An AGV's lower skin comes in two halves, each pushed on from its end. This is the far half. Sizes are from the machine's middle on the floor, left and right as seen facing that end.

- Follow the body above: 800 mm wide, end 523 mm out, flat middle 190 mm wide, facets swept back 8 degrees, corner radius 70 mm. Cover from 25 to 230 mm high.
- Frame screws, M5, 40 mm high: 0 and 250 mm each way across the end, 190 and 370 mm out on each flank. They clamp a bumper rail outside the skin to the frame, which stands 3 mm inside it.
- Wheel arches: radius 117 mm, centred 100 mm high.
- Left flank open above 50 mm, out to 290 mm, for a battery; left corner open above 180 mm, from 206 mm left and 290 mm out, for a scanner. Other covers close both.
- A frame wall, 620 mm wide and 425 mm out, with 63 mm corners, passes through the top.
- Charging socket, 74 x 34 mm, 200 mm right, 185 mm high, M4 screws at 90 x 38 mm.
- Bumper cable, 60 mm left, 40 mm high.
- 200 a year, no large injection moulds.

Vacuum forming gives this large, round-cornered shape from a simple mould. I use ABS, 4 mm thick once formed, with 1 degree of draft on the walls and an 8 mm radius round the top edge, and paint it. Forming stretches the sheet to about twice its area, so it starts 8 mm thick.

Everything else is routed or drilled afterwards: the arches, the battery's and scanner's openings, a top opening 1.5 mm clear of the frame wall, and a 77 x 37 mm window for the socket. The socket's screws get four 5 mm holes for heat-set inserts, since a thread cut in 4 mm of ABS would soon strip. The cable has a 7 mm hole.

ABS creeps under a clamped screw. The seven frame screws therefore pass through 10 mm holes, wide enough for steel sleeves that carry the clamp to the frame.

The weak place is the strip under the battery opening, only 24 mm high. One frame screw sits in it and ties it to the frame.

The model, in build123d:

```python
"""Far skirt, drawn about the machine's middle on the floor as if at the near end: its end faces -y, and its right is +x."""

import functools
import math
from build123d import *

THIN_T = 1.9
HALF_W, HALF_L, CORNER_R = 400, 523, 70
NOSE, SWEEP = 95, 8  # half width of each end's flat middle; angle of the facets beside it
FOOT_Z = 25
SHELF_Z = 230
SHELL, EDGE_R = 4, 8  # wall and edge radius of the formed covers
DRAFT = 1  # degrees, on the walls
SEAM = 1.5
ROUTED_R = 4
NECK_HALF_W = 310
NECK_HALF_L = 425
NECK_CUT = 63
ARCH_R = 115
COVER_PLAY = 3
LIMITERS = {"Skirt sleeve": (8, 5.3, SHELL + COVER_PLAY, 10), "Lid sleeve": (7, 4.3, SHELL - THIN_T, 9), "Cover sleeve": (7, 4.3, SHELL, 7.2)}
INSERT_D = 5
BLANK_OPENING = (92, 68)
BLANK_SCREWS = (54, 36)
BLANK_Z = 170
SERVICE_SCREWS = (73, 31.5)
SERVICE_AT = (220, 175)
SERVICE_OPENING = (130, 50)
SOCKET_OPENING = (76, 36)
SOCKET_SCREWS = (45, 19)
SOCKET_AT = (200, 185)
CORNER_COVER_X, CORNER_COVER_Y, CORNER_COVER_Z = 206, 290, 180
HATCH_Z = 50
WHEEL_D = 200
AXLE_Z = WHEEL_D / 2
RIM_SCREW_Z = 40
RIM_SCREW_X = 250
RIM_SCREW_Y = (190, 370)
BUMPER_LEAD_X = -60
SWEEP_SLOPE, DRAFT_SLOPE = math.tan(math.radians(SWEEP)), math.tan(math.radians(DRAFT))
HALF_TURN = Rot(0, 0, 180)
ENDS = [Location(), HALF_TURN]


def outline(points):
    """A face through (x, y) corners; a third number rounds that corner."""
    with BuildSketch() as sketch:
        Polygon(*[p[:2] for p in points], align=None)
        for x, y, radius in (p for p in points if len(p) == 3):
            fillet(sketch.vertices().sort_by_distance((x, y, 0))[0], radius)
    face = sketch.sketch.face()
    return face if face.normal_at().Z > 0 else -face


def corners(x, y):
    return [(x, y), (-x, y), (-x, -y), (x, -y)]


def on(place, points, z=0, turn=Location()):
    """Places at those points of a face."""
    return [place * Pos(x, y, z) * turn for x, y in points]


def along(y):
    """A plate drawn in (x, z) that ends at y."""
    return Location(Plane.XZ.offset(-y))


def outward(side, x, y, z):
    """A place whose z points out of the right (1) or left (-1) flank, with its y up."""
    return Location(Plane((side * x, y, z), x_dir=(0, side, 0), z_dir=(side, 0, 0)))


def plan(half_w, half_l, radius, nose=NOSE):
    """The body from above: flat middles, swept facets and round corners."""
    shoulder = half_l - (half_w - nose) * SWEEP_SLOPE
    near = [(-half_w, -shoulder, radius), (-nose, -half_l), (nose, -half_l), (half_w, -shoulder, radius)]
    return outline(near + [(-x, -y, *r) for x, y, *r in near])


def upright_row(z, mid_z, inset=0):
    """(z, half width, half length, corner radius) of a wall that has the body's full size at mid_z."""
    out = (mid_z - z) * DRAFT_SLOPE - inset
    return (z, HALF_W + out, HALF_L + out, CORNER_R + out)


def skirt_row(z, inset=0):
    return upright_row(z, (FOOT_Z + SHELF_Z) / 2, inset)


SKIRT = (skirt_row(FOOT_Z), skirt_row(SHELF_Z))


def facet(rows, x, z):
    """The place on the near end's outer face at (x, z): its z points out, its y up the face."""
    (z0, _, l0, _), (z1, _, l1, _) = rows
    lean, side = (l0 - l1) / (z1 - z0), math.copysign(SWEEP_SLOPE, x) * (abs(x) > NOSE)
    y = lean * (z - z0) - l0 + max(abs(x) - NOSE, 0) * SWEEP_SLOPE
    return Location(Plane((x, y, z), x_dir=(1, side, 0), z_dir=(side, -1, lean)))


def flank(rows, y, z):
    """The same on the right flank."""
    (z0, w0, _, _), (z1, w1, _, _) = rows
    lean = (w0 - w1) / (z1 - z0)
    return Location(Plane((w0 - lean * (z - z0), y, z), x_dir=(0, 1, 0), z_dir=(1, 0, lean)))


def level(place):
    """That place on a leaning wall, with its z turned level."""
    plane = Plane(place)
    return Location(Plane(plane.origin, plane.x_dir, (plane.z_dir.X, plane.z_dir.Y, 0)))


def row_face(row, wall):
    z, *sizes = row
    return Pos(0, 0, z) * plan(*sizes, NOSE - wall * math.tan(math.radians(SWEEP / 2)))


@functools.cache
def skirt_body(wall=0, foot=FOOT_Z):
    with BuildPart() as part:
        extrude(row_face(skirt_row(foot, wall), wall), SHELF_Z - wall - foot, taper=DRAFT)
        fillet(part.faces().sort_by(Axis.Z)[-1].edges(), EDGE_R - wall)
    return part.part


@functools.cache
def half_shell(body):
    """The near half of a formed cover, before it is routed."""
    with BuildPart() as part:
        add(body())
        add(body(SHELL), mode=Mode.SUBTRACT)
        split(bisect_by=Plane.XZ.offset(0.25))
    return part.part


def neck_corners(out=0):
    w, l, cut = NECK_HALF_W + out, NECK_HALF_L + out, NECK_CUT + out * (2 - math.sqrt(2))
    return [(-w, cut - l), (cut - w, -l), (w - cut, -l), (w, cut - l)]


CORNER_Y = (HALF_W - NOSE) * SWEEP_SLOPE - HALF_L + CORNER_R * math.tan(math.radians(45 - SWEEP / 2))
BLANK, SERVICE, SOCKET = (facet(SKIRT, *at) for at in ((0, BLANK_Z), SERVICE_AT, SOCKET_AT))
BUMPER_LEAD = level(facet(SKIRT, BUMPER_LEAD_X, RIM_SCREW_Z))
SKIRT_SCREWS = [*[level(facet(SKIRT, x, RIM_SCREW_Z)) for x in (-RIM_SCREW_X, 0, RIM_SCREW_X)],
                *[end * level(flank(SKIRT, side * y, RIM_SCREW_Z)) for end, side in zip(ENDS, (-1, 1)) for y in RIM_SCREW_Y]]
END_FACE, END_REACH = along(-HALF_L - 10), 100  # the router works square to the near end, and this deep


def end_cut(rows, place, size):
    """An opening of that size about a place on the near end, as the router sees it."""
    w, h = (v / 2 + 0.6 for v in size)
    edge = [(-w, ROUTED_R), *([(-NOSE,), (NOSE,)] if w > NOSE else []), (w, ROUTED_R)]
    way, points = Plane(place).z_dir, []
    for (u, *radius), v in [(p, -h) for p in edge] + [(p, h) for p in edge[::-1]]:
        start = (place * Pos(u, v)).position
        wall = Plane(facet(rows, start.X, start.Z) * Pos(0, 0, -SHELL / 2))
        hit = start + way * ((wall.origin - start).dot(wall.z_dir) / way.dot(wall.z_dir))
        points.append((hit.X, hit.Z, *radius))
    return END_FACE, outline(points), END_REACH


def corner_cuts(out):
    """The parting round the scanner's corner, as seen from above, from the end and from the flank."""
    x, y, z = -CORNER_COVER_X + out, -CORNER_COVER_Y + out, CORNER_COVER_Z - out
    far, high, r = 2 * HALF_L, SHELF_Z + 30, ROUTED_R + out
    return [(Pos(0, 0, SHELF_Z), outline([(x, y), (-far, y), (-far, -far), (x, -far)]), SHELF_Z - z - r),
            (END_FACE, outline([(x, z, r), (x, high), (-far, high), (-far, z)]), HALF_L + 10 + CORNER_Y - 0.6 * CORNER_R),
            (outward(-1, HALF_W + 10, 0, 0), outline([(-y, z, r), (far, z), (far, high), (-y, high)]), 10 + 0.43 * CORNER_R)]


def neck_opening():
    near = neck_corners(SEAM)
    return outline([(x, y, 6 + SEAM) for x, y in near + [(-x, -y) for x, y in near]])


def arch_opening():
    """About the wheel's axis."""
    r = ARCH_R + THIN_T + 0.3
    with BuildSketch() as sketch:
        Rectangle(2 * r, AXLE_Z, align=(Align.CENTER, Align.MAX))
        Circle(r)
    return sketch.sketch.face()


def hatch_cuts():
    """The far skirt's flank from the middle seam to the scanner cover's, above the bumper, as seen from above and from the flank."""
    y, z, high = CORNER_COVER_Y + SEAM / 2, HATCH_Z - 1, SHELF_Z + 30
    return [(Pos(0, 0, SHELF_Z), outline([(20 - NECK_HALF_W, 30), (-HALF_W - 30, 30), (-HALF_W - 30, -y - 20), (20 - NECK_HALF_W, -y - 20)]), 2 * EDGE_R),
            (outward(-1, HALF_W, 0, 0), outline([(-30, z), (y, z, ROUTED_R), (y, high), (-30, high)]), 4 * SHELL)]


def skirt_cuts(near):
    cuts = [(Pos(0, 0, SHELF_Z), neck_opening(), 2 * SHELL), *corner_cuts(SEAM / 2), *([] if near else hatch_cuts())]
    cuts += [(outward(side, HALF_W, 0, AXLE_Z), arch_opening(), 3 * SHELL) for side in (1, -1)]
    windows = ((BLANK, BLANK_OPENING), (SERVICE, SERVICE_OPENING)) if near else ((SOCKET, SOCKET_OPENING),)
    return cuts + [end_cut(SKIRT, place, size) for place, size in windows]


def skirt_holes(near):
    faces = ((BLANK, BLANK_SCREWS), (SERVICE, SERVICE_SCREWS)) if near else ((SOCKET, SOCKET_SCREWS),)
    return [(place, INSERT_D) for face, at in faces for place in on(face, corners(*at))] + [(BUMPER_LEAD, 7)] + [(place, LIMITERS["Skirt sleeve"][3]) for place in SKIRT_SCREWS]


def route(cuts, bores=()):
    """Takes routed openings and drilled holes out of the piece that is being built."""
    for place, face, depth in cuts:
        extrude(place * Pos(0, 0, 10) * face, depth + 10, dir=-Plane(place).z_dir, mode=Mode.SUBTRACT)
    for diameter in sorted({d for _, d in bores}):
        with Locations(*[place for place, d in bores if d == diameter]):
            Hole(diameter / 2, 2 * SHELL)


near = False

with BuildPart() as part:
    add(half_shell(skirt_body))
    route(skirt_cuts(near), skirt_holes(near))

result = part.part
```
